Two uprights, 103 mm apart, carry a horizontal camera bar on a robot's mast. Design the front one. It rises from the front end of a level 20 x 20 x 1 mm stainless tube, with which it makes a welded square corner, and ends 230 mm above that tube's centre line, level with the rear upright. The bar lies against its side face on the robot's right and is clamped by one M5 bolt, which users must be able to set at any height over a range of 150 mm. The bar loads it with about 10 N, and the clamping must not crush it. Quantity: one a year, for indoor use.

This upright needs a clean corner, stepless height and a clamp that doesn't squash it. I use the same stainless 304 tube as the neighbour, 20 x 20 x 1, sawn at 45° below for the mitre and square at the top.

Both side walls are slotted, which gives the bolt 164 mm of travel. The wall against the bar has a 5.5 mm slot for the M5 bolt. The opposite wall's slot is 9.5 mm wide, so that a 9 mm sleeve passes through it and bears on the inside of the first wall. The bolt then squeezes bar, wall and sleeve; without the sleeve it would draw the two 1 mm walls together.

Beside the wide slot 5 mm of wall remains on each side, ample for 10 N. The slots stop at least 28 mm below the top, which keeps the tube's end closed as a ring.

The model, in CadQuery:

```python
"""The front upright. Its x is up from the level tube's centre line, its y forward; the bar lies on its -z side."""

import cadquery as cq

TUBE, WALL, TUBE_R = 20, 1, 1.5
MAST_TOP, FORK_Z = 1200, 970
SLOT_W, FORK_SLOT, FORK_SLOT_Z = 5.5, 170, 1085
SLEEVE_SLOT_W = 9.5


def bar(width, radius, length):
    """A rounded square bar along x, long enough at its foot for the mitre."""
    profile = cq.Sketch().rect(width, width).vertices().fillet(radius)
    return cq.Workplane("YZ", origin=(-TUBE, 0, 0)).placeSketch(profile).extrude(length + TUBE)


def tube(length):
    """Along x, mitred in the xy plane."""
    mitre = (
        cq.Workplane("XY")
        .polyline([(-2 * TUBE, 2 * TUBE), (-2 * TUBE, -2 * TUBE), (2 * TUBE, -2 * TUBE)])
        .close()
        .extrude(TUBE, both=True)
    )
    return (
        bar(TUBE, TUBE_R, length)
        .cut(bar(TUBE - 2 * WALL, TUBE_R - WALL, length))
        .cut(mitre)
    )


def fork_slot(width, depth):
    return (
        cq.Workplane("XY", origin=(FORK_SLOT_Z - foot_z, 0, 0))
        .slot2D(FORK_SLOT - SLOT_W + width, width)
        .extrude(depth)
    )


foot_z = FORK_Z
far_side = 1

part = tube(MAST_TOP - foot_z)
for width, side in ((SLOT_W, -far_side), (SLEEVE_SLOT_W, far_side)):
    part = part.cut(fork_slot(width, side * TUBE))

result = part
```
